On top of a pressure cooker, a steel arm slides out of a round housing to move a clamping jaw. Design the cover that rides on this arm and hides it. 100,000 a year.

From the lid's centre, with z = 0 on its flat middle and the arm along y:
- arm: 28 mm wide, top at 3.2, stepping down beyond y = 101 to the jaw, whose top is at -6.3, and ending on it at y = 118;
- screws: two 2.9 x 9.5 mm from below, through the arm at x = ±6, y = 87, heads against its underside at 1.2;
- housing: 79 mm radius, its edge 16 mm high, rising inward to 24 mm; stay below 24 mm;
- lid: falls from 0 at 62 mm radius to -5.3 at 105 mm, then steps down to -9 at 107.5 mm.

It travels 10 mm outward and back without touching lid or housing. Keep within 40 mm either side of the arm, as steam leaves beyond. It sees 115 °C, wet hands and knocks.

The cover is a hollow cap, injection moulded in glass-filled nylon, which stands the heat and feels cooler than steel. Walls are 2.3 mm and the sides lean by 2° so that it leaves the mould.

It is 60 mm wide and runs from 79.6 to 122 mm radius. The inner end follows the housing's curve with a 0.6 mm gap, and only opens away from it. The top slopes down outward by 14°, with a raised strip along one side. The lower edge follows the lid, at least 0.5 mm clear, then passes 0.2 mm over the jaw; a notch in the inner wall lets the arm through.

Two bosses stand on the arm. Their 2.4 mm holes are 8 mm deep for the 7.5 mm of screw that enters, and end more than 1 mm below the outside, so no screw shows.

CAD program (CadQuery, mm):

```python
"""Far cover."""

from math import radians, tan
import cadquery as cq

JAW_TOP = -6.3
CAGE_T = 1.2
ARM_T = 2
ARM_W = 28
ARM_TOP = CAGE_T + ARM_T
COVER_W, COVER_IN, COVER_OUT, COVER_TOP, COVER_FALL, STRIP_X, STRIP_H = 60, 79.6, 122, 14.5, 14, -9.5, 2.2
COVER_HEM = [(60, 0), (73, -1), (101, -4.3), (106, JAW_TOP + 0.2), (130, JAW_TOP + 0.2)]
COVER_SCREWS = [(-6, 87), (6, 87)]
SCREW_DEPTH = 8
WALL = 2.3


def turned(points):
    """The solid of revolution about z of an outline in (r, z)."""
    return cq.Workplane("XZ").polyline(points).close().revolve(360, (0, 0, 0), (0, 1, 0))


def cover_top(y):
    return COVER_TOP - (y - COVER_IN) * tan(radians(COVER_FALL))


def cover_form(t):
    """The outside of an arm cover, or t inside it: a sloping slab with a raised strip along one side."""
    low, lean = JAW_TOP - 5, tan(radians(2))
    ring = turned([(COVER_IN + t - 0.2, low), (COVER_OUT - t + 0.2, low), (COVER_OUT - t - 1, 25), (COVER_IN + t + 0.5, 25)])
    slabs = []
    for left, right, rise in ((-COVER_W / 2 + t + 5, COVER_W / 2 - t, -t), (-COVER_W / 2 + t, STRIP_X - t + 0.8, STRIP_H - t)):
        under_top = (
            cq.Workplane("YZ", origin=(-80, 0, 0))
            .polyline([(50, low - 1), (140, low - 1), (140, cover_top(140) + rise), (50, cover_top(50) + rise)])
            .close()
            .extrude(160)
        )
        slab = (
            cq.Workplane("XZ", origin=(0, 60, 0))
            .polyline([(left - 0.2, low), (right + 0.2, low), (right - 30 * lean, 25), (left + 30 * lean, 25)])
            .close()
            .extrude(-70)
            .intersect(ring)
            .intersect(under_top)
        )
        if not t:
            # the top's side and outer edges and the outer corners, but none where the strip meets the slab
            slab = (
                slab.edges()
                .filter(lambda e: e.Center().y > 90 and e.Center().z > low + 1 and abs(e.Center().x - STRIP_X) > 2)
                .fillet(2.5)
            )
        slabs.append(slab)
    return slabs[0].union(slabs[1])


def under_hem():
    """All that lies under the lower edge of an arm cover."""
    return (
        cq.Workplane("YZ", origin=(-80, 0, 0))
        .polyline([(20, 0), *COVER_HEM, (170, JAW_TOP + 0.2), (170, -60), (20, -60)])
        .close()
        .extrude(160)
    )


def arm_gap(y0, y1):
    return (
        cq.Workplane("XZ", origin=(0, y0, 0))
        .polyline([(-ARM_W / 2 - 0.9, -15), (ARM_W / 2 + 0.9, -15), (ARM_W / 2 + 0.5, ARM_TOP + 0.4), (-ARM_W / 2 - 0.5, ARM_TOP + 0.4)])
        .close()
        .extrude(y0 - y1)
    )


def make_far_cover():
    cover = cover_form(0).cut(cover_form(WALL)).cut(under_hem()).cut(arm_gap(70, COVER_IN + 4))
    for x, y in COVER_SCREWS:
        post = cq.Solid.makeCone(2.9, 3.1, cover_top(y) - ARM_TOP - 1.2, pnt=cq.Vector(x, y, ARM_TOP))
        hole = cq.Workplane("XY", origin=(x, y, ARM_TOP)).circle(1.2).extrude(SCREW_DEPTH)
        cover = cover.union(cq.Workplane(obj=post)).cut(hole)
    return cover


result = make_far_cover()
```
